Design the wall that closes a crawler's track frame on the side facing the machine's middle. It joins the frame to two crossbeams. Yearly need: 400, and one shape should serve left and right. Datum: y from the sprocket's axle, z from the ground.

The frame's 6 mm roof butts against the wall with its upper face at z = 230, from y = 160 to 1,050. The crossbeams are 80 mm square, centred at y = 297 and 842, z = 162. Each can bring 1.9 kN m of bending into the wall.

Three Ø25 roller shafts come up from below at y = 275, 510 and 745, z = 93, with a flat 9 above the axis. Guide tabs 25 × 10 arrive at z = 187.5 (y = 850, 935, 1,020) and z = 122.5 (y = 935, 1,020). Hose couplings need M18 passages at y = 366, z = 207 and y = 426, z = 165, and an M14 one at y = 396, z = 186. The track leaves room from z = 65 to 250, but less at the idler's end: there its inner face bends at a radius of 118 round the idler's axle, which lies at y = 1,020, z = 155 and can come back by 55.

The crossbeams decide the thickness. A moment of 1.9 kN m across an 80 mm beam is a push and pull of about 24 kN on the plate, so I take 10 mm S355. The fatigue strength round those welds is still to be tested.

A flat laser-cut plate needs no bend and, having no marked face, serves both sides. It runs from z = 70 to 236. At the idler's end its corners are cut by 35 below and rounded by 6 above, which keeps them 19 and 3 clear of the track with the idler fully back. The 6 mm that stand above the roof give the long fillet weld a corner to lie in.

The shaft slots are open below, 25.4 wide with a 3 mm lead-in, and end at z = 102 so that the flats bear on them. Corner radii of 4 stay outside the flat. The tab slots have 0.25 of play all round and are plug welded from the far face, the one at y = 850 before the far crossbeam is welded on, as that beam covers it. The coupling holes are 18.5 and 14.5, clear of the near crossbeam, which ends at y = 337.

CAD program (CadQuery, mm):

```python
"""Inner wall. Welded to the side frame's top; thicker than the rest, as it takes the crossbeams' moments.

Drawn flat: x here is the brief's y, y is its z, and the plate's middle lies at z = 0.
"""

import cadquery as cq

AXLE_Z = 155  # sprocket and idler; also the radius over the tread
BAND_IN = 118
WALL = 6
FRAME_W, FRAME_BOTTOM, FRAME_TOP = 120, 70, 230
FRAME_START, FRAME_END, NOSE = 160, 1050, 35
PLATE_T = 10  # this wall, and the guides whose tabs it holds
INSIDE = FRAME_W / 2 - WALL
END_LAND = 6
ROLLER_D = 112
ROLLER_W = 100
ROLLER_Y = (275, 510, 745)
ROLLER_Z = AXLE_Z - BAND_IN + ROLLER_D / 2
SHAFT_SLOTS = [(y, FRAME_BOTTOM) for y in ROLLER_Y]
SHAFT_FLAT, SHAFT_SLOT_PLAY, SHAFT_SLOT_LEAD, SHAFT_SLOT_R = 9, 0.2, 3, 4  # the flat, from the axis, bears on the top of a slot in each wall
YOKE_PLAY = 1.5  # round the idler's yoke, which slides between the guides
ARM_H = 52
GUIDE_Z = [AXLE_Z + way * (ARM_H / 2 + YOKE_PLAY + PLATE_T / 2) for way in (-1, 1)]
TAB_L = 25
TAB_PLAY = 0.25
TAB_Y = (850, 935, 1020)
TAB_SLOT = (TAB_L + 2 * TAB_PLAY, PLATE_T + 2 * TAB_PLAY)
TABS = [(y, GUIDE_Z[0]) for y in TAB_Y[1:]] + [(y, GUIDE_Z[1]) for y in TAB_Y]
FIT_PLAY = 0.5  # a roller with its collars goes in between the welded, painted walls with this play; its screws then draw the walls up
ROLLER = dict(bearing=(25, 52, 15), seal=(35, 55, 7), ring=33.6, seat=24.5, shoulder=31, abutment=46, width=ROLLER_W, face=INSIDE - FIT_PLAY / 2, screw=(12, 28, 34))
WORK = dict(hose=18, bore=9, port=16.66, pad=-68, eye=(28, 21), hex=22, head=7, ferrule=(23, 36), thread=18, nut=24, hole=18.5, bend=(75, 95))
DRAIN = dict(hose=13, bore=5, port=13.16, pad=-72, eye=(24, 18), hex=19, head=6, ferrule=(17, 30), thread=14, nut=19, hole=14.5, bend=(58, 105))
HOSE_PITCH = 21
HOSE_CLIMB = 31
LINES = [(line, port, (y, AXLE_Z + HOSE_CLIMB + level * HOSE_PITCH))
         for line, port, y, level in ((WORK, (-18, 30), 366, 1), (DRAIN, (-28, 0), 396, 0), (WORK, (-18, -30), 426, -1))]


def both_sides(half):
    """A closed outline from its half at positive first coordinates."""
    return half + [(-a, b) for a, b in reversed(half) if a]


def wall_outline(top):
    return [(FRAME_START, top), (FRAME_START, FRAME_BOTTOM), (FRAME_END - NOSE, FRAME_BOTTOM), (FRAME_END, FRAME_BOTTOM + NOSE), (FRAME_END, top)]


def shaft_slot():
    """The seat of a roller's shaft, upward from the wall's lower edge."""
    half = ROLLER["bearing"][0] / 2 + SHAFT_SLOT_PLAY
    return (
        cq.Workplane("XY")
        .polyline(both_sides([(half + SHAFT_SLOT_LEAD, 0), (half, SHAFT_SLOT_LEAD), (half, ROLLER_Z + SHAFT_FLAT - FRAME_BOTTOM)]))
        .close()
        .extrude(PLATE_T / 2, both=True)
        .edges("|Z and >Y")
        .fillet(SHAFT_SLOT_R)
    )


slot = shaft_slot()
wall = (
    cq.Workplane("XY")
    .polyline(wall_outline(FRAME_TOP + END_LAND))
    .close()
    .extrude(PLATE_T / 2, both=True)
    .edges("|Z and >X and >Y")
    .fillet(END_LAND)
)
for y, z in SHAFT_SLOTS:
    wall = wall.cut(slot.translate((y, z, 0)))
wall = wall.cut(cq.Workplane("XY").pushPoints(TABS).rect(*TAB_SLOT).extrude(PLATE_T / 2, both=True))
for line, _, at in LINES:
    wall = wall.cut(cq.Workplane("XY").moveTo(*at).circle(line["hole"] / 2).extrude(PLATE_T / 2, both=True))

result = wall
```
